Pipetting heads move front to back in a robot arm, each by a motor with a brass pinion: module 0.8, 19 teeth, 20 degree pressure angle, 8 mm face. Design the toothed bar on which they run. There are two per machine, so 300 a year.

The bar spans between two plates 654 mm apart and is held only at its ends, by one countersunk M4 x 20 screw each, through 10 mm and 12 mm of plate. The pinions' axes pass 12.8 mm from the bar's centreline and travel 290 mm either way from its middle. The pinions are timed for a tooth gap exactly at the middle. Their faces are centred on the bar's height. Moving heads pass 8 mm above the bar's axis.

Up to three pinions run on one bar, each pushing with up to 15 N. Clean indoor air; no oil may drip on samples.

Held only at its ends, the bar has to be a beam as well as a rack. A 12 mm square bar of C45 fits below the heads with 2 mm to spare, and is 4 mm wider than the pinion's face.

The pitch line must lie 12.8 - 7.6 = 5.2 mm from the centreline, so the teeth come out flush with the bar's side. They are milled with a rack cutter over nearly the full 654 mm, with a gap at the middle; the pinions need only ±290 mm.

15 N on the teeth pushes the bar away with 5.5 N. At mid-length, with 10.2 mm left under the teeth and the ends counted as hinged, that bends it 5.5 x 654³ / (48 x 210,000 x 1,061) = 0.14 mm for one pinion. Three that start together near the middle make it about 0.4 mm, against 1.6 mm of tooth engagement; the bar springs back when they stop.

Each end has an M4 thread on the axis, 13 mm deep. Blackening does not build up on the teeth, but by itself it hardly keeps rust off. It is sealed with a wax that dries hard, since oil could drip on samples.

CAD program (CadQuery, mm):

```python
"""Rack. Along y, its teeth toward +x, with a gap at the middle."""

from math import pi, radians, tan
import cadquery as cq

ARM_Y = (-346, 308)
SHAFT_LONG = ARM_Y[1] - ARM_Y[0]
MODULE = 0.8
RACK = 12

RACK_GAPS = range(-129, 130)

line, step, flank = RACK / 2 - MODULE, pi * MODULE, tan(radians(20)) * MODULE
teeth = [
    (x, k * step + y)
    for k in RACK_GAPS
    for x, y in (
        (line + MODULE, -step / 4 - flank),
        (line - 1.25 * MODULE, -step / 4 + 1.25 * flank),
        (line - 1.25 * MODULE, step / 4 - 1.25 * flank),
        (line + MODULE, step / 4 + flank),
    )
]
half = SHAFT_LONG / 2

rack = (
    cq.Workplane("XY")
    .workplane(offset=-RACK / 2)
    .polyline([(-RACK / 2, -half), (RACK / 2, -half), *teeth, (RACK / 2, half), (-RACK / 2, half)])
    .close()
    .extrude(RACK)
)
for end in ("<Y", ">Y"):
    rack = rack.faces(end).workplane(origin=(0, 0, 0)).hole(4, 13)

result = rack
```
